A robot mower's outer shell floats on four short posts, each a coil spring that bends when the shell meets something. We need the piece that holds the spring's lower end to the chassis lid; 80,000 a year.

Take the lid's flat deck on the post's axis as datum. Two bosses for 2.9 mm thread-forming screws lie 17 mm either side of the axis. The spring is 13.6 mm outside, of 1.8 mm wire, and is potted in epoxy. Its lowest coil sits 5.5 mm above the deck. A rubber boot with a 17 mm cuff bore must grip the piece from 3 mm above the deck upward.

The shell pushes sideways with 13 N, 38 mm above the deck. Lifting the mower by its shell pulls up with 25 N. The place is damp and muddy.

Bending at the deck is 13 x 38 = 494 N mm. Across the line of the screws only the base's width resists it, so the base is a lozenge: 25 mm wide at the axis and narrow at the screws. With 12.4 mm from axis to edge, the two screws share about 40 N.

I mould it in glass-filled nylon, which stays stiff in a 3 mm base. An 18 mm collar above it stretches the boot's 17 mm cuff and carries the spring at 5.5 mm. From there a 9.9 mm spigot stands 5.5 mm up inside the spring's 10 mm bore, which leaves a thin film for the epoxy. Its tip is tapered to find the coil.

A stepped hollow from below keeps the collar's and spigot's walls between about 2 and 3 mm, so the thick middle doesn't sink.

CAD program (build123d, mm):

```python
"""Post foot."""

import math
from build123d import *

WALL = 3
SMALL_CLEAR = 3.3
SIDES = (1, -1)
POST_SPAN = 17
POST_COLLAR_D = 18
POST_SEAT = 5.5
POST_SPRING_L = 20
POST_SPRING = (13.6, 1.8, POST_SPRING_L, 20.5, 4)


def tan(degrees):
    return math.tan(math.radians(degrees))


def peg(x, y, z0, z1, d0, d1=None):
    """A cylinder or cone that is d0 across at height z0 and d1 at z1."""
    (low, below), (high, above) = sorted([(z0, d0), (z1, d0 if d1 is None else d1)])
    foot = Plane(origin=(x, y, low))
    return Solid.make_cylinder(below / 2, high - low, foot) if below == above else Solid.make_cone(below / 2, above / 2, high - low, foot)


def outline(corners, z, inset=0.0):
    """A closed outline through corners (x, y, radius), counter-clockwise, moved inward by inset."""
    points, bends = [Vector(c[0], c[1], z) for c in corners], []
    for k, corner in enumerate(corners):
        u, v = (points[k] - points[k - 1]).normalized(), (points[(k + 1) % len(points)] - points[k]).normalized()
        at = points[k] + Vector(-u.Y - v.Y, u.X + v.X) * (inset / (1 + u.dot(v)))
        if len(corner) < 3 or not corner[2]:
            bends.append([at])
            continue
        r, half = max(corner[2] - math.copysign(1, u.cross(v).Z) * inset, 0.4), math.acos(u.dot(v)) / 2
        bends.append([at - u * r * math.tan(half), at + (v - u).normalized() * (r / math.cos(half) - r), at + v * r * math.tan(half)])
    edges = []
    for before, bend in zip(bends[-1:] + bends, bends):
        edges += [Edge.make_line(before[-1], bend[0])] + ([Edge.make_three_point_arc(*bend)] if len(bend) > 1 else [])
    return Wire(edges)


def drafted(corners, z0, z1, draft=1.0, inset=0.0):
    """An outline at z0, drawn to z1 and narrowing on the way by draft."""
    if not draft:
        return Solid.extrude(Face(outline(corners, z0, inset)), (0, 0, z1 - z0))
    return Solid.make_loft([outline(corners, z0, inset), outline(corners, z1, inset + abs(z1 - z0) * tan(draft))], ruled=True)


def turned(profile):
    """A solid of revolution about z from points (radius, z)."""
    return Solid.revolve(Face(Wire.make_polygon([(r, 0, z) for r, z in profile])), 360, Axis.Z)


def lozenge(across):
    return [(across / 2, 0, across / 2.2), (2.5, POST_SPAN + 5.5, 2.5), (-2.5, POST_SPAN + 5.5, 2.5), (-across / 2, 0, across / 2.2), (-2.5, -POST_SPAN - 5.5, 2.5), (2.5, -POST_SPAN - 5.5, 2.5)]


POST_SPIGOT_R = POST_SPRING[0] / 2 - POST_SPRING[1] - 0.05

collar, top = POST_COLLAR_D / 2, 2 * POST_SEAT
with BuildPart() as foot:
    add(drafted(lozenge(28), 0, WALL, 1.5))
    add(turned([(0, WALL), (collar, WALL), (collar, POST_SEAT), (POST_SPIGOT_R, POST_SEAT), (POST_SPIGOT_R, top - 1), (POST_SPIGOT_R - 0.6, top), (0, top)]))
    add(turned([(0, 0), (6.5, 0), (6.4, 2.8), (2.7, 2.8), (2.5, top - 2.5), (0, top - 2.5)]), mode=Mode.SUBTRACT)
    add([peg(0, s * POST_SPAN, 0, WALL, SMALL_CLEAR) for s in SIDES], mode=Mode.SUBTRACT)

result = foot.part
```
